- Carries a finger paddle and a click ball round a hi-hat clutch, and turns its tube and cam.
- Datum: the swing axis, and the face under the cam's foot.
- Tube: 7/16-20 UNF, the thread ending flush with datum; above it a 9.4 mm spigot goes on 14 mm up into the cam. Must not work loose.
- Cam: 16.93 mm across. Its lowest 5.7 mm is cut away beyond a flat 2.05 mm from the axis. Drive it there, and shut its groove so that a fixed 3.8 mm pin stops against the lever.
- Fixed head: 24 mm barrel with a 17 mm bore, down to 0.3 mm above datum.
- Plunger: M4 × 10, radial, 8.2 mm up, mouth 12.15 mm from the axis; set with a 2 mm hexagon key from outside.
- Rubber paddle: pocket 10.1 × 4.6 mm, 33.5 mm high, centred 31.8 mm out, with 4.8 mm buttons 28 mm up.
- In use, nuts sit 20 mm below datum.
- 100 N anywhere on the paddle, up to 40 mm high and 48 mm out. Sweat. 6,000 a year.

Dog, post and blade in one piece call for a die-casting: zinc, chromed, then drilled and tapped in a jig.

The body is 10.6 mm thick for a long tube thread, with an M4 hole for a set screw. Pockets from below leave a 16.6 mm boss round the thread and keep the walls even.

The dog is part of a ring, 5.5 mm high, with 0.1 mm of play at the cam's flat. At a stop, 4.8 N·m puts about 700 N on it; the pin may dent it.

The post stands 0.7 mm clear of the head and holds the plunger. The blade, 10.5 × 5 mm at its foot, is 0.2 mm larger on each side than the paddle's pocket, and a 5 mm eye takes the buttons. A 2.8 mm passage lets the key through the blade but weakens it: 100 N near the paddle's top gives 100 × 32/26.5 = about 120 MPa, against zinc's yield of about 220 MPa.

The part in CadQuery (millimetres):

```python
"""Lever. Its underside is at z = 0; the datum, the face under the cam's foot, is its top at z = LEVER_H."""

import math

import cadquery as cq

UNF_D = 11.11
M4 = 4
MOUTH = 11.8  # the countersink of the 7/16 threads
DRAFT = 1
DOG_X, DOG_D, DOG_BORE, DOG_H = 2.15, 16.4, 11.8, 5.5  # on the lever: it keys the cam and shuts the groove's open end
LEVER_W, LEVER_H, LEVER_EDGE, LEVER_PARTING = 23.6, 10.6, 1, 1.5
SHOULDER_X, SHOULDER_R, TAIL_X, TAIL_W, TAIL_END, TAIL_R = 22.6, 2, 29.5, 13.4, 38.8, 4
POST_FROM, POST_TO, POST_W, POST_H, POST_FLANK = 12.7, 22, 11.6, 23.6, 18.5
POCKETS = [(16, 35.8, 7.4, 7), (0, 20.2, 18.4, 7.6), (14.9, 19.6, 9, 13.5)]  # in the underside: from x, to x, width, depth
BOSS_D, POCKET_R = 16.6, 1.1
PLUNGER_AT = 18.8
KEY_PASSAGE = 2.8
BLADE_X, BLADE_W, BLADE_T, BLADE_H = 31.8, 10.5, 5, 33.5  # inside the paddle
EYE_D = 5
EYE_AT = 28


def arc_middle(start, end, tangent):
    """The middle of the arc that leaves start along the tangent and reaches end."""
    dx, dy = end[0] - start[0], end[1] - start[1]
    heading = math.atan2(tangent[1], tangent[0])
    turn = (math.atan2(dy, dx) - heading) / 2
    reach = math.hypot(dx, dy) / (2 * math.cos(turn))
    return start[0] + reach * math.cos(heading + turn), start[1] + reach * math.sin(heading + turn)


def drafted(plan, parting, height):
    """The plan from z = 0 to height, widest at the die's parting."""
    outline = plan.val().translate(cq.Vector(0, 0, parting))
    upper = cq.Workplane("XY").add(outline).toPending().extrude(height - parting, taper=DRAFT)
    lower = cq.Workplane("XY").add(outline).toPending().extrude(-parting, taper=DRAFT)
    return upper.union(lower)


def blade():
    """The lever's blade inside the paddle, from the lever's top."""
    corner = 1.5
    return (
        cq.Workplane("XY", origin=(BLADE_X, 0, LEVER_H))
        .rect(BLADE_W - 2 * corner, BLADE_T - 2 * corner)
        .offset2D(corner)
        .extrude(BLADE_H, taper=DRAFT)
        .faces(">Z")
        .edges()
        .fillet(0.6)
    )


def lever_outside():
    side, tail, top = LEVER_W / 2, TAIL_W / 2, POST_W / 2

    # the neck's arc is tangent to the tail, and the shoulder's rounding to the side and the neck
    neck_r = ((TAIL_X - SHOULDER_X) ** 2 + (side - tail) ** 2) / (2 * (side - tail))
    drop = tail + neck_r - (side - SHOULDER_R)
    run = math.sqrt((neck_r + SHOULDER_R) ** 2 - drop**2)
    share = neck_r / (neck_r + SHOULDER_R)
    round_x = TAIL_X - run
    touch_x, touch_y = TAIL_X - run * share, tail + neck_r - drop * share
    neck_x, neck_y = arc_middle((TAIL_X, tail), (touch_x, touch_y), (-1, 0))
    shoulder_x, shoulder_y = arc_middle((round_x, side), (touch_x, touch_y), (1, 0))
    corner_x, corner_y = arc_middle((TAIL_END - TAIL_R, tail), (TAIL_END, tail - TAIL_R), (1, 0))
    plan = (
        cq.Workplane("XY")
        .moveTo(TAIL_END, TAIL_R - tail)
        .lineTo(TAIL_END, tail - TAIL_R)
        .threePointArc((corner_x, corner_y), (TAIL_END - TAIL_R, tail))
        .lineTo(TAIL_X, tail)
        .threePointArc((neck_x, neck_y), (touch_x, touch_y))
        .threePointArc((shoulder_x, shoulder_y), (round_x, side))
        .lineTo(0, side)
        .threePointArc((-side, 0), (0, -side))
        .lineTo(round_x, -side)
        .threePointArc((shoulder_x, -shoulder_y), (touch_x, -touch_y))
        .threePointArc((neck_x, -neck_y), (TAIL_X, -tail))
        .lineTo(TAIL_END - TAIL_R, -tail)
        .threePointArc((corner_x, -corner_y), (TAIL_END, TAIL_R - tail))
        .close()
    )

    root, foot = LEVER_H - 3, side - 0.3
    lean = (POST_H - root) * math.tan(math.radians(DRAFT))
    ends = (
        cq.Workplane("XZ")
        .polyline([(POST_FROM, root), (POST_TO, root), (POST_TO - lean, POST_H), (POST_FROM + lean, POST_H)])
        .close()
        .extrude(LEVER_W, both=True)
    )
    flank_y, flank_z = arc_middle((top, POST_FLANK), (foot, LEVER_H + 1), (0.2, POST_FLANK - POST_H))
    post = (
        cq.Workplane("YZ")
        .moveTo(-foot - 0.1, root)
        .lineTo(foot + 0.1, root)
        .lineTo(foot, LEVER_H + 1)
        .threePointArc((flank_y, flank_z), (top, POST_FLANK))
        .lineTo(top - 0.2, POST_H)
        .lineTo(0.2 - top, POST_H)
        .lineTo(-top, POST_FLANK)
        .threePointArc((-flank_y, flank_z), (-foot, LEVER_H + 1))
        .close()
        .extrude(TAIL_END)
        .intersect(ends)
        .edges()
        .filter(lambda e: e.Center().z > root + 0.1 and abs(e.Center().z - POST_FLANK) > 0.1)
        .fillet(LEVER_EDGE)
    )

    blade_foot = cq.selectors.BoxSelector(
        (BLADE_X - BLADE_W / 2 - 0.1, -BLADE_T / 2 - 0.1, LEVER_H - 0.1),
        (BLADE_X + BLADE_W / 2 + 0.1, BLADE_T / 2 + 0.1, LEVER_H + 0.1),
    )
    lever = (
        drafted(plan, LEVER_PARTING, LEVER_H)
        .faces("<Z or >Z")
        .edges()
        .fillet(LEVER_EDGE)
        .union(post)
        .union(blade())
        .edges(blade_foot)
        .fillet(0.4)
    )

    outer, inner = DOG_D / 2, DOG_BORE / 2
    outer_y, inner_y = math.sqrt(outer**2 - DOG_X**2), math.sqrt(inner**2 - DOG_X**2)
    dog = (
        cq.Workplane("XY", origin=(0, 0, LEVER_H))
        .moveTo(DOG_X, -inner_y)
        .lineTo(DOG_X, -outer_y)
        .threePointArc((outer, 0), (DOG_X, outer_y))
        .lineTo(DOG_X, inner_y)
        .threePointArc((inner, 0), (DOG_X, -inner_y))
        .close()
        .extrude(DOG_H, taper=DRAFT)
    )
    dog_foot = cq.selectors.BoxSelector((DOG_X, -1, LEVER_H - 0.1), (outer, 1, LEVER_H + 0.1))
    return lever.union(dog).edges(dog_foot).fillet(0.3)


def lever_pockets():
    """They keep the casting's walls even."""
    pockets = cq.Workplane("XY")
    boss = BOSS_D / 2 + POCKET_R
    for x0, x1, width, depth in POCKETS:
        # the path of the corner radius's centre, then the wall around it
        left, right, side = x0 + POCKET_R, x1 - POCKET_R, width / 2 - POCKET_R
        path = cq.Workplane("XY").moveTo(right, -side).lineTo(right, side)
        if left < boss:
            left = math.sqrt(boss**2 - side**2)
            path = path.lineTo(left, side).threePointArc((boss, 0), (left, -side))
        else:
            path = path.lineTo(left, side).lineTo(left, -side)
        pocket = (
            path.close()
            .offset2D(POCKET_R)
            .extrude(depth, taper=2 * DRAFT)
            .faces(">Z")
            .edges()
            .fillet(0.6)
        )
        pockets = pockets.union(pocket)
    return pockets


eye = cq.Workplane("XZ").center(BLADE_X, LEVER_H + EYE_AT).circle(EYE_D / 2).extrude(LEVER_W, both=True)
screw = cq.Workplane("YZ").center(0, LEVER_H / 2).circle(M4 / 2).extrude(-LEVER_W)
plunger = cq.Workplane("YZ").center(0, PLUNGER_AT).circle(M4 / 2).extrude(POST_TO)
key_passage = (
    cq.Workplane("YZ", origin=(POST_TO, 0, PLUNGER_AT)).circle(KEY_PASSAGE / 2).extrude(TAIL_END - POST_TO)
)

result = (
    lever_outside()
    .cut(lever_pockets())
    .faces("<Z")
    .workplane(origin=(0, 0, 0))
    .cskHole(UNF_D, MOUTH, 90)
    .cut(eye)
    .cut(screw)
    .cut(plunger)
    .cut(key_passage)
)
```
